Please design the upright at a hall cabinet's left front corner, 3,000 a year. Datum: its outer corner at the floor, x right, y back, z up, in mm.

Behind it, from y 45, come a lower rail (x 5–45, z 105–150), an upper rail (x 0–45, z 877–899), a slide support (x 33–45, z 785.5–830.5) and a 6 mm panel (x 27–33) between the rails. To its right, from x 45, come a base rail (y 2–21, z 105–150) and a drawer rail (y 2–42, z 732–751). The top lies at z 899. The buyer fits these last three with a screwdriver.

A door with its edge at x 47 hangs on two 55 mm butt hinges, 5.2 thick folded, centred at z 235 and 647, pins at y −2. Shelf pins of 5 mm enter at y 35.5, z 433.5, and 64 either way.

It carries 600 N, and the cabinet tips about this foot's front edge.

I use planed pine, 45 x 45 mm and 899 mm long, sawn, routed and bored in a jig. The foot narrows to 34 mm, but only on the two inner faces, so the tipping edge stays at the front corner. The 600 N then gives 0.5 MPa on the foot.

A 6.5 mm groove, 8 mm deep, takes the panel. It is long enough for its cutter-rounded ends to clear the panel's square corners. The side rails and slide support get glued dowels. The two long rails get a dowel hole and a pilot for a cam bolt each, and the top's cam sits in a 14 mm deep bore on the inner face, out of sight.

Folded hinges of 5.2 mm in a 2 mm door gap leave 3.2 mm to hide, so each recess is half of that, 1.6 mm deep. Five pin holes at 32 mm pitch cover the shelf's range. A 5 mm stopped chamfer softens the outer corner.

CAD program (OpenSCAD, mm):

```openscad
// Left front post.

$fn = 96;

HEIGHT = 914;
STOCK = 19;  // planed pine of rails, doors, mullions and drawer fronts
GAP = 2;  // round doors and drawers
SETBACK = 2;  // their faces behind the posts'
FIT = 0.2;  // room round routed tenons and cams
PLAY = 0.5;  // room round sawn pieces and sheets
POST = 45;
FOOT = 34;
FLOOR_GAP = 105;
CHAMFER = 5;  // stopped, on the posts' outer corners
CHAMFER_Z = [100, 850];
CHAMFER_RUN = 20;
TOP_T = 15;
CROWN = 22;
BASE_H = 45;
PANEL_IN = 27;
PANEL_T = 6;
GROOVE = 8;
RAIL_W = 40;
SHELF_Z = 435;
SHELF_Y = 24;
LIPPING = 6;
POST_H = HEIGHT - TOP_T;
BASE_TOP = FLOOR_GAP + BASE_H;
CROWN_Z = POST_H - CROWN;
PACKER_T = POST - PANEL_IN - PANEL_T;
PANEL_H = CROWN_Z - BASE_TOP + 2 * (GROOVE - PLAY);
GROOVE_W = PANEL_T + PLAY;
GROOVE_AT = PANEL_IN + PANEL_T - GROOVE_W / 2;
POST_GROOVE_L = PANEL_H + GROOVE_W + 3 * PLAY;
FRAME = 50;
BAR = 35;
PANE_H = 136;
HINGE_END = 83;  // from the door's end to the hinge's middle
LIGHT_H = 3 * PANE_H + 2 * BAR;
DOOR_H = LIGHT_H + 2 * FRAME;
DOOR_Z = BASE_TOP + GAP + DOOR_H / 2;
RAIL_Z = BASE_TOP + DOOR_H + 2 * GAP;
HINGE_AT = DOOR_H / 2 - HINGE_END;
BOX_H = 100;
BOX_Z = 758;
SLIDE_Z = BOX_Z + BOX_H / 2;
CAM_D = 15;
CAM_DEEP = 14;
CAM_END = 34;
BOLT_BORE = 8;
BOLT_PILOT = 5;
BOLT_DEEP = 12;
DOWEL_L = 30;
LARGE = 8;
SMALL = 6;
DOWEL_IN_FACE = 10;
PIN_D = 5;
PIN_DEEP = 10;
PIN_PITCH = 32;
LEDGE_W = 10;
LEDGE_UP = 4.5;
HINGE_L = 55;
LEAF_W = 19;
KNUCKLE = 5.2;
HINGE_PROUD = 2;
LEAF_X = 12;
LEAF_HOLES = [-20, 0, 20];
RECESS_PLAY = 0.5;
RECESS_R = 1.6;
PILOT = 2.5;
LONG_PILOT = 21;
RECESS = (KNUCKLE - GAP) / 2;
HALF_DEEP = DOWEL_L / 2 + 1;
EDGE_DEEP = DOWEL_L - DOWEL_IN_FACE + 1;
RAIL_DOWEL = 10;  // from a rail's two edges
RAIL_CAM = 12.5;
TOP_CAM_Y = 20;  // from a post's outer corner
TOP_DOWEL = [14, 14];
LOWER_DOWELS = [[17, FLOOR_GAP + 11], [17, BASE_TOP - 12]];  // from the side's outer face, and height
UPPER_DOWELS = [[9, POST_H - 12], [20, POST_H - 12]];
PACKER_DOWELS = [for (z = [-14, 14]) [POST - PACKER_T / 2, SLIDE_Z + z]];
SEAT_DEEP = 3;  // the shelf drops so far over its pins' ledges, and can't be dragged off them
SEAT_W = LEDGE_W + 2 * PLAY;
PIN_Y = SHELF_Y + LIPPING + SEAT_W / 2;
PIN_Z = SHELF_Z + SEAT_DEEP - LEDGE_UP;
PIN_ROWS = [for (k = [-2:2]) PIN_Z + k * PIN_PITCH];

base_y = SETBACK + STOCK / 2;  // joints of the long rails
rail_z = RAIL_Z + STOCK / 2;

EPS = 0.01;

// The drilled faces, seen from outside
module back(p)  // points are (x, z)
    translate([p[0], POST, p[1]]) rotate([-90, 0, 0]) children();

module inner(p)  // points are (y, z)
    translate([POST, p[0], p[1]]) rotate([90, 0, 90]) children();

module top(p)
    translate([p[0], p[1], POST_H]) children();

module hole(d, deep)
    translate([0, 0, -deep]) cylinder(d = d, h = deep + EPS);

module foot_taper()
    rotate([90, 0, 0])
        linear_extrude(2 * (POST + EPS), center = true)
            polygon([
                [FOOT, -EPS], [FOOT, 0], [POST, FLOOR_GAP],
                [POST + EPS, FLOOR_GAP], [POST + EPS, -EPS]
            ]);

module stopped_chamfer() {
    low = CHAMFER_Z[0];
    high = CHAMFER_Z[1];
    deep = CHAMFER / sqrt(2);
    rotate([90, 0, 45])
        linear_extrude(2 * CHAMFER, center = true)
            polygon([
                [-EPS, low], [0, low], [deep, low + CHAMFER_RUN],
                [deep, high - CHAMFER_RUN], [0, high], [-EPS, high]
            ]);
}

module panel_groove() {
    reach = (POST_GROOVE_L - GROOVE_W) / 2;
    hull()
        for (z = [-reach, reach])
            back([GROOVE_AT, (BASE_TOP + CROWN_Z) / 2 + z]) hole(GROOVE_W, GROOVE);
}

module hinge_recess()
    translate([0, 0, -RECESS])
        linear_extrude(RECESS + EPS)
            offset(r = RECESS_R) offset(delta = -RECESS_R)
                square([2 * (LEAF_W + RECESS_PLAY), HINGE_L + 2 * RECESS_PLAY], center = true);

difference() {
    cube([POST, POST, POST_H]);

    // tapered foot
    for (a = [0, 90]) rotate([0, 0, a]) foot_taper();

    stopped_chamfer();

    // panel groove and the dowels of the side
    panel_groove();
    for (p = LOWER_DOWELS) back(p) hole(LARGE, HALF_DEEP);
    for (p = concat(UPPER_DOWELS, PACKER_DOWELS)) back(p) hole(SMALL, HALF_DEEP);

    // joints of the long rails
    for (p = [[base_y, BASE_TOP - RAIL_DOWEL], [SETBACK + RAIL_DOWEL, rail_z]])
        inner(p) hole(LARGE, HALF_DEEP);
    for (p = [[base_y, FLOOR_GAP + RAIL_CAM], [SETBACK + RAIL_W - RAIL_CAM, rail_z]])
        inner(p) hole(BOLT_PILOT, BOLT_DEEP);

    // shelf pins
    for (z = PIN_ROWS) inner([PIN_Y, z]) hole(PIN_D, PIN_DEEP);

    // joint of the top
    inner([TOP_CAM_Y, POST_H - CAM_END]) hole(CAM_D + FIT, CAM_DEEP);
    top([POST - STOCK / 2, TOP_CAM_Y]) hole(BOLT_BORE, CAM_END - BOLT_BORE / 2);
    top(TOP_DOWEL) hole(SMALL, EDGE_DEEP);

    // hinges
    for (z = [DOOR_Z - HINGE_AT, DOOR_Z + HINGE_AT]) {
        inner([-HINGE_PROUD, z]) hinge_recess();
        for (k = LEAF_HOLES) inner([LEAF_X - HINGE_PROUD, z + k]) hole(PILOT, LONG_PILOT);
    }
}
```
